One live M6 rod must feed two flat electrodes inside a plasma chamber, and this conductor joins the three at 768 V, 40 kHz and up to 2.2 A. Take as datum the front face of a nut on the rod, at mid-height between the electrodes: the rod is 35 mm above it and stands 9.2 mm out of the nut, the electrodes' facing surfaces are 66 mm above and below, and each has an M4 thread 20.2 mm in front, directly in line with the rod. On each electrode a ceramic cap 14 mm across stands 18 mm to the right of that line and 30.2 mm in front of the datum, an earthed tray ends 16.7 mm in front at mid-height, heat moves the electrodes by some tenths of a millimetre, and 200 links a year must survive oxygen plasma.

Current hardly matters here: the narrowest section, beside the rod, is 13.4 × 1.5 = 20 mm², so 2.2 A gives 0.11 A/mm². Fit and clean surfaces decide the shape.

The link is a U of 1.5 mm 304 sheet, cut by laser, folded and electropolished. It has no coating to shed in the plasma. It is 132 mm high outside, so both arms lie flat on the electrodes' facing surfaces. The thin sheet can spring a little if the electrodes stand slightly nearer or farther apart.

All three holes are slots with 4 mm of extra length. Those in the arms run front to back and that for the rod runs up and down, so the link settles without straining the rod while its fixings are loose. Once tight they hold it fast, and the thin sheet bends by the few tenths that the electrodes grow.

The 20 mm width clears the ceramic caps by 1.2 mm. The web lies flat against the nut and so stays 15 mm from the earthed tray.

CAD program (OpenSCAD, mm):

```openscad
// Electrode link.

$fn = 96;

LEEWAY = 2;  // each way, in gaps and slots between welded or folded pieces
SEAL_Y = -8;  // where door and flange meet
ROOM_H = 190;
ROOM_D = 316;
BACK_Y = SEAL_Y + ROOM_D;
ELECTRODE_T = 5;
STANDOFF_H = 24;
CAP_Z = STANDOFF_H + ELECTRODE_T;
ELECTRODE_GAP = ROOM_H - 2 * CAP_Z;
FEED_AT = [72, 35];
COLLAR_H = 9;
DISC_FITTED = 0.8;
DISCS = 5;
SPACER_L = 6;
LINK_W = 20;
LINK_T = 1.5;
LINK_SCREW_Y = 260;
CLEAR_M4 = 4.5;
CLEAR_M6 = 6.6;
NUT_H = 5.2;
WASHER_T = 1.6;
LARGE_WASHER_T = 2;
DISC_Z = COLLAR_H + LARGE_WASHER_T;
ROD_SHOULDER = DISC_Z + DISCS * DISC_FITTED + SPACER_L;  // from the inside of the chamber's back; the first nut is tightened against it
LINK_Y = BACK_Y - ROD_SHOULDER - WASHER_T - NUT_H;

screw = LINK_SCREW_Y - LINK_Y;
eps = 0.01;

// Hole of diameter d, drawn out along y for setting.
module slot(d) {
    hull()
        for (y = [-LEEWAY, LEEWAY])
            translate([0, y]) circle(d = d);
}

// Area within a bend of radius r at both corners, from x = start.
module within_bends(r, start) {
    bend_x = -2 * LINK_T;
    bend_y = ELECTRODE_GAP / 2 - 2 * LINK_T;
    hull() {
        translate([start, -bend_y - r])
            square([bend_x - start, 2 * (bend_y + r)]);
        for (side = [-1, 1])
            translate([bend_x, side * bend_y]) circle(r);
    }
}

// Sheet with square turns, bent to an inside radius of its thickness.
module folded() {
    rotate([90, 0, 90])
        linear_extrude(LINK_W, center = true)
            difference() {
                within_bends(2 * LINK_T, screw - 8);
                within_bends(LINK_T, screw - 8 - eps);
            }
}

difference() {
    folded();

    translate([0, screw, 0])
        linear_extrude(2 * ELECTRODE_GAP, center = true)
            slot(CLEAR_M4);

    translate([0, eps, FEED_AT[1]])
        rotate([90, 0, 0])
            linear_extrude(LINK_T + 2 * eps)
                slot(CLEAR_M6);
}
```
